Two of these keep the glass in a clock's door, one along the top edge and one along the bottom; 600 a year.

Take the door's centre as datum. The brass door is 66.6 wide, 98.3 high and 4 mm thick. The glass, 58.2 x 89.9 mm, lies in a rebate of 58.6 x 90.3 mm, with its flat back flush with the door's inner face. The piece goes on that inner face. It must stay within the door's edge and within 32 mm either side of the centre, where the door shuts on its posts. There is 6 mm of free depth behind it.

The glass weighs about 40 g; at twice its weight it pushes inward with 0.8 N. A broken glass must be replaceable.

Glass and door are flush, so a flat strip can lie on both. I make it 50 x 6 mm from 0.5 mm brass sheet, cut to outline and tumbled. It sits with its middle 45.75 mm from the door's centre, laps the glass by 2.2 mm and stays 0.4 mm inside the door's edge.

Two M1.6 screws hold it, so the glass can be changed. Their 1.7 mm holes are 40 mm apart and 1.2 mm off the strip's middle. That puts the threads in the 4 mm of solid door between rebate and edge, 2.2 mm from the edge.

Half of the 0.8 N spread over the 40 mm between screws bends the strip by 2 N mm, or 8 MPa, so 0.5 mm is ample. The corners are rounded to 1 mm for the fingers.

CAD program (FreeCAD, mm):

```python
"""Glazing strip. The origin is in the strip's own middle, 45.75 mm from the door's centre;
+y points to the door's nearer edge, +z to the door."""

import FreeCAD as App
import Part
from FreeCAD import Vector

CLEAR = {1.6: 1.7, 2: 2.2, 3: 3.2}
STRIP = (50, 6, 0.5)
STRIP_HOLES = [(-20, 1.2), (20, 1.2)]

length, width, thickness = STRIP
strip = Part.makeBox(length, width, thickness, Vector(-length / 2, -width / 2, 0))
corners = [e for e in strip.Edges if abs(e.Vertexes[0].Z - e.Vertexes[-1].Z) > thickness / 2]
strip = strip.makeFillet(1, corners)

holes = [
    Part.makeCylinder(CLEAR[1.6] / 2, thickness + 2, Vector(x, y, -1))
    for x, y in STRIP_HOLES
]
result = strip.cut(holes)
Part.show(result)
```
